Take the puzzle's centre as datum, with z toward a face: this hidden part fills a gap in a turning ring between x = 7.5 and 15 mm, centred on y = 0. A sprung plate ends at x = 7.4 mm and must hold it down, with its underside on a 28.4 mm radius about the x axis; neighbours' feet, topped at 28.4 mm radius about the y axis, run beneath it from 3.85 mm either side of y = 0, and a ring of other feet, 24.9 mm in radius about the x axis, passes below, reaching in to x = 9.6 mm and sometimes 2 degrees out of line. The groove that it runs in has its roof on a ball of 32.1 mm radius and its sides at y = ±7.6 mm; its share of the worst spring load is about 7 N, and 480,000 are needed yearly.

The part has to be a rim for one set of feet, a roof for another and a foot for the plate. It is ABS, moulded with the core forming the crown, pocket and top of the tongue. The gate is underneath, off the rims.

The crown is 7.3 × 14.8 mm and follows a ball of 31.9 mm radius, 0.2 mm inside the groove. On both sides of a 7.3 mm waist it is cut back to 28.6 mm radius, which makes the two rims that the neighbours' feet run under. A tongue reaches in to x = 3.85 mm, about 3.5 mm under the plate.

The waist ends in a track of 25.1 mm radius over the passing ring. Its lower edges are cut as 20° ramps, which lead in a foot that arrives out of line instead of letting it strike a square edge. A 4.9 mm square pocket from the crown leaves 1.2 mm walls in the waist.

CAD program (FreeCAD, mm):

```python
"""Small inner edge."""

import math

import FreeCAD as App
import Part
from FreeCAD import Vector

LAYER = 15
ROUND = 1
PLAY = 0.2  # between layers; drawn open, though the springs close it where the pieces bear
WALL = 1.2
LEAD_IN = 0.5
ROOT = 0.4
DRAFT, POCKET_DRAFT, HOOK_DRAFT = 0.6, 1.5, 3
BALL, HOOK = 32, 28.5  # top and underside of the rim of the hidden middle layer
RIM, WEB = LAYER / 2, LAYER / 4  # half widths of that layer
TRACK = 25
TRACK_CONE = 3
VAULT, SOLE = 26.5, 22.5  # undersides of the centres, and of the edges and corners
NECK_ROUND = 2
TRACK_RAMP = 20
GAP = PLAY / 2
NECK = LAYER - RIM - PLAY
POCKET = NECK - 2 * WALL
X, Y, Z = Vector(1, 0, 0), Vector(0, 1, 0), Vector(0, 0, 1)


def tan(degrees):
    return math.tan(math.radians(degrees))


def oblong(long, wide, radius, centre):
    """A level rounded rectangle, long in Y and wide in X."""
    x, y = wide / 2 - radius, long / 2 - radius
    arcs = [
        Part.makeCircle(radius, centre + Vector(dx, dy, 0), Z, start, start + 90)
        for dx, dy, start in [(x, y, 0), (-x, y, 90), (-x, -y, 180), (x, -y, 270)]
    ]
    edges = []
    for arc, following in zip(arcs, arcs[1:] + arcs[:1]):
        start = arc.valueAt(arc.LastParameter)
        end = following.valueAt(following.FirstParameter)
        edges += [arc, Part.makeLine(start, end)]
    return Part.Wire(edges)


def drafted(long, wide, radius, centre, depth, draft):
    """A rounded block that narrows downwards from this centre."""
    inset = depth * tan(draft)
    upper = oblong(long, wide, radius, centre)
    lower = oblong(long - 2 * inset, wide - 2 * inset, radius - inset, centre - Z * depth)
    return Part.makeLoft([upper, lower], True, True)


def ball(radius):
    # poles and seam stay at the height of the centre, clear of the part
    return Part.makeSphere(radius, Vector(0, 0, 0), Y)


def drum(axis, radius, at, cone, floor):
    """A conical drum about a turning axis, with this radius at that height."""
    low, high = [radius + (h - at) * tan(cone) for h in (floor, BALL)]
    body = Part.makeCone(low, high, BALL - floor, Vector(0, 0, floor))
    if floor:
        circles = [edge for edge in body.Edges if isinstance(edge.Curve, Part.Circle)]
        body = body.makeFillet(ROOT, circles)
    body.Placement = App.Placement(Vector(0, 0, 0), App.Rotation(Z, axis))
    return body


def hook(axis, grow, floor=0):
    """What lies under the rim of a hidden layer."""
    return drum(axis, HOOK + grow, WEB, HOOK_DRAFT, floor)


def track(axis, grow, floor=0):
    """The ring of feet that an outer layer sinks into the next one."""
    return drum(axis, TRACK + grow, LAYER, TRACK_CONE, floor)


top = Vector((RIM + LAYER) / 2, 0, BALL)

# lies under the plate
tongue = (
    Part.Face(oblong(2 * WEB - PLAY, 2 * (RIM - WEB) - PLAY, ROUND, Vector(RIM, 0, BALL)))
    .extrude(Z * (SOLE - BALL))
    .common(hook(X, -GAP))
)

pocket = drafted(POCKET, POCKET, WALL, top, BALL - (TRACK + GAP + WALL), POCKET_DRAFT)

# lead the feet of an outer layer under it
mouth = TRACK + LEAD_IN
outline = [
    Vector(0, y, z)
    for y, z in [
        (-RIM, SOLE),
        (RIM, SOLE),
        (RIM, mouth),
        (WEB, mouth),
        (0, mouth - WEB * tan(TRACK_RAMP)),
        (-WEB, mouth),
        (-RIM, mouth),
        (-RIM, SOLE),
    ]
]
ramps = Part.Face(Part.makePolygon(outline)).extrude(X * LAYER)

inner = (
    drafted(2 * RIM - PLAY, NECK, NECK_ROUND, top, BALL - SOLE, DRAFT)
    .common(ball(BALL - GAP))
    .cut(hook(Y, GAP, WEB - GAP))
    .cut(hook(Y * -1, GAP, WEB - GAP))
    .fuse(tongue)
    .removeSplitter()
    .cut(track(X, GAP))
    .cut(ball(VAULT))
    .cut(pocket)
    .cut(ramps)
    .removeSplitter()
)

result = inner
Part.show(result)
```
